This half of a robot's gearbox holds the whole train while it is built, open side up. Datum: midway between the axles; X along, Y up, Z inboard from the lid's face.

- Lid joint at Z 8: X ±82, Y −11 to 12, rising to 31.6 within X ±44.5. Its 2 mm pegs at (±75,−3) reach Z 10.5. Screws 2.2 x 19, heads at Z 22: (±79.8,10.5), (±22.5,−9.8), (±39.5,19).
- Fixed steel pins, 2 mm, Z 1.2 to 17.2: X 0, ±15, ±30, ±45 (gears end at 7.2); (−5.17,11.08), 11.05; (3.32,19.56), 12.8; (13.5,13.21), 14.55. Meshes push up to 30 N.
- Axles, 4 mm, X ±60; gear hubs end at 14.45, pushed inboard with 90 N. At X −60 an 8 mm disc hub comes to Z 17.9.
- Motor at (24.54,17.9): 20 mm, X flats 15, Z 17.1 to 44.1; behind it a 10 mm bearing boss, 2 mm high, and tags Y ±7.
- Deck: 2.9 mm screws X ±38.5, Z 27.5, Y 31.4; 3 mm dowels X ±25, Z 8, 2.5 deep.

10,000 yearly.

Everything is located from this one piece, so pin seats and motor pocket are formed by the same core of the mould. ABS, 1.5 mm walls, parted at the joint.

Nine pins are pressed into 1.97 mm over their last 2.8 mm. The bores above widen slightly, so these pins start straight. The tenth, at (13.5,13.21), has a shorter boss and is gripped over about 2.2 mm. Bosses stop 0.15 mm short of the gears. Axles run in 4.1 mm bores, 3 mm long, whose bosses also take the 90 N push. Each axle has a cup; the one at X −60 surrounds the disc's hub.

The motor drops into a pocket from the gear side. A tapered pocket can't centre a can 27 mm long, so four ribs do, with 0.03 mm of play a side. A window of 18 x 10.8 mm in its end lets the tags and the bearing boss out.

The lid's pegs enter slots with 0.4 mm of extra length, for shrinkage. The lugs reach far inboard to the deck screws, so gussets stand under them.

CAD program (build123d, mm):

```python
"""Inner shell."""

import math
from build123d import *

FINE_DRAFT = 0.6
SLOPE = math.tan(math.radians(FINE_DRAFT))
BIG_CLEAR = 3.1
SMALL_CLEAR = 2.4
TYRE_D, WHEELBASE = 55, 120
AXLE_Z, AXLE_X = TYRE_D / 2, WHEELBASE / 2
LOWER_Z = 65


def step(start, length, angle):
    return (start[0] + length * math.cos(math.radians(angle)), start[1] + length * math.sin(math.radians(angle)))


DECK_H = 6
OUTER_LUG_Y = 55
INNER_LUG_X = 38.5
INNER_LUG_Y = 22.5
DOWEL_D = 3
DOWEL_PLAY = 0.2
BOX_Y, BOX_W, SEAM, WALL, BOX_EDGE = 50, 16.5, 8, 1.5, 1
FLOOR_R, CORNER_R = WALL / 2, 1  # inside the case: along its floor, and up its corners and screw bosses
NOSE_X, NOSE_TOP, BOX_BOTTOM, NOSE_R, TOWER_X, TOWER_R, NECK_R = 82, 12, -11, 3, 44.5, 1.5, 7
OUTER_LUG_Z, INNER_LUG_Z = BOX_Y - OUTER_LUG_Y, BOX_Y - INNER_LUG_Y
BOX_TOP = LOWER_Z - DECK_H - AXLE_Z + (SEAM - OUTER_LUG_Z) * SLOPE
LUG_W, LUG_T, LUG_PAST, GUSSET_T, GUSSET_H = 8.5, 4, 3.5, 1.4, 5
EARS = [(-22.5, -9.8), (22.5, -9.8)]
WALL_SCREWS, TOWER_SCREWS = [(-79.8, 10.5), (79.8, 10.5), *EARS], [(-39.5, 19), (39.5, 19)]
CASE_SCREWS = WALL_SCREWS + TOWER_SCREWS
CASE_BOSS_D = 5.2
CASE_BOSS_END = 22
PEGS = [(-75, -3), (75, -3)]
PEG_D = 2
PEG_PLAY = 0.12
PEG_SOCKET_D = 5
DOWEL_X = 25  # the deck's dowels enter the top at the seam
PIN_D = 2
PIN_L = 16
PIN_START = 1.2
PIN_GRIP = 2.8
PIN_CAP_END = 18.4
PIN_PRESS = 0.03
PIN_BOSS_D, INNER_BOSS_D, SLIM_BOSS_D = 4.6, 4.2, 3.8
SEAT_SLOT = 0.4
AXLE_PLAY = 0.1
CUP_D = 11.5
CUP_BORE = 8.8
CUP_FLOOR = 17.6
CUP_END = 23.5
FINE = 0.5
COARSE = 0.75
SHIFT = 0.3
FINE_TEETH, WHEEL_TEETH, FINAL_TEETH, IDLER_TEETH = 10, 38, 12, 20
END_PLAY = 0.15
LEAD_IN = 0.3
IDLER_Z = 2.8
IDLER_FACE = 4.4
WHEEL_FACE = 1.3
FINAL_WHEEL_FACE = 3.4
PINION_FACE = 4.2
PLANE_GAP = 0.45
FINAL_FACE = IDLER_FACE + PLANE_GAP
IDLER_PITCH = COARSE * IDLER_TEETH
IDLERS = [(IDLER_PITCH * i, 0) for i in range(-3, 4)]
AXLES = [(-AXLE_X, 0), (AXLE_X, 0)]
FINAL_WAY, SECOND_WAY, FIRST_WAY, MOTOR_WAY = 115, 45, -32, 23  # from each gear to the next faster one
FINE_CENTRES = FINE * (WHEEL_TEETH + FINE_TEETH) / 2
FINAL_AT = step((0, 0), COARSE * ((IDLER_TEETH + FINAL_TEETH) / 2 + SHIFT), FINAL_WAY)
SECOND_AT = step(FINAL_AT, FINE_CENTRES, SECOND_WAY)
FIRST_AT = step(SECOND_AT, FINE_CENTRES, FIRST_WAY)
MOTOR_AT = step(FIRST_AT, FINE_CENTRES, MOTOR_WAY)
SECOND_Z = IDLER_Z + FINAL_FACE + FINAL_WHEEL_FACE + PLANE_GAP - PINION_FACE
FIRST_Z = SECOND_Z + WHEEL_FACE + PLANE_GAP
PIN_SEATS = [(IDLERS, INNER_BOSS_D, IDLER_Z, IDLER_Z + IDLER_FACE),
             ([FINAL_AT], SLIM_BOSS_D, IDLER_Z, IDLER_Z + FINAL_FACE + FINAL_WHEEL_FACE),
             ([SECOND_AT], SLIM_BOSS_D, SECOND_Z, SECOND_Z + PINION_FACE + WHEEL_FACE),
             ([FIRST_AT], INNER_BOSS_D, FIRST_Z, FIRST_Z + PINION_FACE + WHEEL_FACE)]
PINS = [at for places, *_ in PIN_SEATS for at in places]
MOTOR_D = 20
MOTOR_FLATS = 15
MOTOR_L = 27
MOTOR_Z = 17.1
MOTOR_ROOM, MOTOR_WALL, MOTOR_ROOT_R, MOTOR_WINDOW, MOTOR_RIB, MOTOR_PLAY = 0.4, 1.4, 0.6, (10.8, 18), 1, 0.03
JOURNAL_D = 4
AXLE_HUB_D = 9
AXLE_HUB_END = 14.45


def at_height(z):
    return Plane.XY.offset(z)


def rounds(points, d, z):
    """Circles of one size at a height."""
    return [Pos(x, y, z) * Face(Wire.make_circle(d / 2)) for x, y in points]


def bosses(points, d, z0, z1, draft=FINE_DRAFT, mode=Mode.ADD):
    """Round bosses, or cored holes, that narrow from d at z0 toward z1."""
    extrude(rounds(points, d, z0), amount=z1 - z0, taper=draft, mode=mode)


def holes(points, d, z0, z1):
    bosses(points, d, z0, z1, 0, Mode.SUBTRACT)


def cored(points, d, z0, z1):
    """Deep holes with draft, open at z0, that narrow to d at z1."""
    bosses(points, d + 2 * abs(z1 - z0) * SLOPE, z0, z1, mode=Mode.SUBTRACT)


def lead_ins(points, d, z, way):
    """Chamfers at the mouths of holes that run from z along way."""
    bosses(points, d + 2 * LEAD_IN, z, z + way * 2 * LEAD_IN, 45, Mode.SUBTRACT)


def case_outline(inset=0):
    """The case at its seam: a low nose at each end and a tall middle."""
    x, tower, low, nose, top = NOSE_X - inset, TOWER_X - inset, BOX_BOTTOM + inset, NOSE_TOP - inset, BOX_TOP - inset
    with BuildSketch(at_height(SEAM), mode=Mode.PRIVATE) as outline:
        Polygon((-x, low), (x, low), (x, nose), (tower, nose), (tower, top), (-tower, top), (-tower, nose), (-x, nose), align=None)
        fillet([v for v in outline.vertices() if abs(v.X) > x - 0.1], NOSE_R - inset)
        fillet([v for v in outline.vertices() if abs(abs(v.X) - tower) < 0.1 and v.Y < top - 1], NECK_R + inset)
        fillet([v for v in outline.vertices() if v.Y > top - 0.1], max(TOWER_R - inset, CORNER_R))
    return outline.sketch


def dowel_seats(length):
    """A round hole and a slot for the deck's dowels, at the seam, from inside the top wall upward."""
    with BuildSketch(Plane.XZ.offset(2 * WALL - BOX_TOP), mode=Mode.PRIVATE) as seats:
        with Locations((-DOWEL_X, SEAM)):
            Circle((DOWEL_D + DOWEL_PLAY) / 2)
        with Locations((DOWEL_X, SEAM)):
            SlotCenterToCenter(SEAT_SLOT, DOWEL_D + DOWEL_PLAY)
    return extrude(seats.sketch, amount=-length, mode=Mode.PRIVATE)


def shell_blank(face, lug_x, lug_z):
    """Half of the case, from the seam to its face, with its screw bosses, two slotted lugs and half of each dowel seat."""
    way = math.copysign(1, face - SEAM)
    floor, lug_end = face - way * WALL, lug_z + way * LUG_PAST
    with BuildPart() as room:
        extrude(case_outline(WALL), amount=floor - SEAM, taper=FINE_DRAFT)
        bosses(WALL_SCREWS, CASE_BOSS_D + 0.2, floor, SEAM, mode=Mode.SUBTRACT)
        fillet([e for e in room.edges(Select.NEW) if e.bounding_box().size.Z > WALL], CORNER_R)
        fillet(room.edges().group_by(Axis.Z)[-1 if way > 0 else 0], FLOOR_R)
        bosses(TOWER_SCREWS, CASE_BOSS_D + 0.2, floor, SEAM, mode=Mode.SUBTRACT)
    with BuildPart() as shell:
        extrude(case_outline(), amount=face - SEAM, taper=FINE_DRAFT)
        fillet(shell.edges().group_by(Axis.Z)[-1 if way > 0 else 0], BOX_EDGE)
        with BuildSketch(at_height(SEAM)):
            with Locations((-lug_x, BOX_TOP - LUG_T / 2), (lug_x, BOX_TOP - LUG_T / 2)):
                Rectangle(LUG_W, LUG_T)
        extrude(amount=lug_end - SEAM, taper=FINE_DRAFT)
        with BuildSketch(Plane.XZ.offset(-BOX_TOP)):
            with Locations((-lug_x, lug_end), (lug_x, lug_end)):
                SlotCenterToCenter(2 * LUG_PAST, BIG_CLEAR, rotation=90)
        extrude(amount=LUG_T, mode=Mode.SUBTRACT)
        bosses(CASE_SCREWS, CASE_BOSS_D, SEAM, CASE_BOSS_END if way > 0 else face)
        add(room.part, mode=Mode.SUBTRACT)
        add(dowel_seats(3 * WALL), mode=Mode.SUBTRACT)
    return shell.part


def motor_outline(z, grow=0, at=(0, 0)):
    with BuildSketch(at_height(z), mode=Mode.PRIVATE) as outline:
        with Locations(at):
            Circle(MOTOR_D / 2 + grow)
            Rectangle(MOTOR_FLATS + 2 * grow, 2 * MOTOR_D, mode=Mode.INTERSECT)
    return outline.sketch


def block(length, width, z0, z1, at=(0, 0), mode=Mode.ADD):
    with Locations((*at, (z0 + z1) / 2)):
        Box(length, width, abs(z1 - z0), mode=mode)


blank = shell_blank(BOX_W, INNER_LUG_X, INNER_LUG_Z)
floor, motor_end, seat_end = BOX_W - WALL, MOTOR_Z + MOTOR_L, PIN_START + PIN_L
with BuildPart() as ribs:
    for size in ((MOTOR_FLATS + 2, MOTOR_RIB), (MOTOR_RIB, MOTOR_D + 2)):
        with BuildSketch(at_height(motor_end)):
            with Locations(MOTOR_AT):
                Rectangle(*size)
        extrude(amount=BOX_W - motor_end, taper=FINE_DRAFT)
    block(MOTOR_FLATS + 2 * MOTOR_PLAY, MOTOR_D + 2 * MOTOR_PLAY, BOX_W, motor_end, MOTOR_AT, Mode.SUBTRACT)
    with BuildSketch(at_height(BOX_W)):  # lead-in
        with Locations(MOTOR_AT):
            Rectangle(MOTOR_FLATS + 2 * LEAD_IN, MOTOR_D + 2 * LEAD_IN)
    extrude(amount=1, taper=25, mode=Mode.SUBTRACT)
with BuildPart() as shell:
    add(blank)
    for i in (-1, 1):  # gussets under the lugs
        with BuildSketch(Plane.YZ.offset(i * (INNER_LUG_X + LUG_W / 2 - 0.3))):
            Polygon((BOX_TOP - 1.5, BOX_W), (BOX_TOP - 1.5, INNER_LUG_Z - LUG_PAST), (BOX_TOP - LUG_T - GUSSET_H, BOX_W), align=None)
        extrude(amount=GUSSET_T, dir=(-i, 0, 0))
    # Motor pocket, open toward the gears, with four ribs that centre the can
    extrude(motor_outline(BOX_W, MOTOR_ROOM + MOTOR_WALL, MOTOR_AT), amount=motor_end + MOTOR_WALL - BOX_W, taper=FINE_DRAFT)
    fillet([e for e in shell.edges(Select.LAST) if abs(e.center().Z - BOX_W) < 0.01], MOTOR_ROOT_R)
    bosses(PINS, PIN_BOSS_D, BOX_W, PIN_CAP_END)
    extrude(motor_outline(floor, MOTOR_ROOM, MOTOR_AT), amount=motor_end - floor, taper=FINE_DRAFT, mode=Mode.SUBTRACT)
    add(ribs.part)
    with BuildSketch(at_height(motor_end)):
        with Locations(MOTOR_AT):
            SlotOverall(MOTOR_WINDOW[1], MOTOR_WINDOW[0], rotation=90)
    extrude(amount=MOTOR_WALL, mode=Mode.SUBTRACT)
    for places, boss_d, _, end in PIN_SEATS:
        bosses(places, boss_d, floor, end + END_PLAY)
        lead_ins(places, PIN_D, end + END_PLAY, 1)
    cored(PINS, PIN_D - PIN_PRESS, IDLER_Z, seat_end - PIN_GRIP)
    holes(PINS, PIN_D - PIN_PRESS, seat_end - PIN_GRIP, seat_end)
    bosses(AXLES, AXLE_HUB_D, floor, AXLE_HUB_END + END_PLAY)
    bosses(AXLES, CUP_D, BOX_W, CUP_END)
    bosses(AXLES, CUP_BORE, CUP_END, CUP_FLOOR, mode=Mode.SUBTRACT)
    holes(AXLES, JOURNAL_D + AXLE_PLAY, SEAM, CUP_END)
    lead_ins(AXLES, JOURNAL_D + AXLE_PLAY, AXLE_HUB_END + END_PLAY, 1)
    cored(CASE_SCREWS, SMALL_CLEAR, SEAM, CASE_BOSS_END)
    bosses(PEGS, PEG_SOCKET_D, floor, SEAM)
    with BuildSketch(at_height(SEAM)):
        with Locations(*PEGS):
            SlotCenterToCenter(SEAT_SLOT, PEG_D + PEG_PLAY)
    extrude(amount=floor - SEAM, taper=FINE_DRAFT, mode=Mode.SUBTRACT)

result = shell.part
```
